A survey aircraft's propeller turns at about 138 revolutions a second, and the shake blurs photos and upsets the autopilot's sensors. Design one small mount that serves both units, four under each, so 8,000 a year.

The camera weighs 350 g. Its base is 110 by 63 mm, and the tray below has a 66 mm lens hole at the centre. Mounts sit on a 92 by 46 mm rectangle about that centre and may not reach over the hole or past the base. The autopilot's case is 86 by 58 mm and much lighter, about 50 g with its board and plugs, with mounts on 64 by 38 mm. Both units stand 4 mm above flat, sealed plywood. Elastic straps hold the camera down, but nothing else holds the autopilot. In a pull-up each camera mount carries about 3.5 N.

Isolation needs a mount soft enough to put the camera's own frequency well below 138 Hz. Foam sheet does that without a metal spring. With a stiffness of about 0.15 MPa, four pads 14 mm square and 4 thick give 29 N/mm, and 350 g on them bounces at about 46 Hz, a third of the shaking. The 50 g autopilot on the same four pads bounces at about 122 Hz, so near 138 that they magnify the shake. Whole pads therefore fail the autopilot. So a cross is cut through each pad, which parts it into four 7 mm squares, tied together only by 0.5 mm of foam at each end of the cross. The camera's pads keep all four squares and are laid in one piece. Under the autopilot only one square of each pad is used, torn off at its ties and centred on the mount's place, and these four give 7.4 N/mm and about 61 Hz. So one mount still serves both. The autopilot's isolation still has to be tested.

The 14 mm square just suits the camera's corners. It stays 2 mm inside the base at the ends, 1.5 at the sides, and clear of the lens hole. In a pull-up the foam sees 3.5 / 196 = 0.018 MPa, which it springs back from.

The sheet is self-adhesive on both faces, because the autopilot has no other hold, and is cut on a steel-rule die, the cross in the same stroke. Under the camera, which its straps hold, the upper liner stays on. The 2 mm corner radii keep the corners from peeling. A torn-off square has only one such corner, but the four together hold just 50 g.

CAD program (FreeCAD, mm):

```python
"""Damping pad."""

import FreeCAD as App
import Part
from FreeCAD import Vector

PAD = 14
PAD_T = 4
CROSS, SLIT = 13, 0.1  # the knife's cross stops short of the edges, so that ties hold the four squares together


def box(length, width, height, z=0):
    """A box centred on the Z axis, with its base at z."""
    return Part.makeBox(length, width, height, Vector(-length / 2, -width / 2, z))


pad = box(PAD, PAD, PAD_T)
corners = [e for e in pad.Edges if abs(e.CenterOfMass.z - PAD_T / 2) < 1e-6]
pad = pad.makeFillet(2, corners)
pad = pad.cut(box(CROSS, SLIT, 3 * PAD_T, -PAD_T))
pad = pad.cut(box(SLIT, CROSS, 3 * PAD_T, -PAD_T))

result = pad.removeSplitter()
Part.show(result)
```
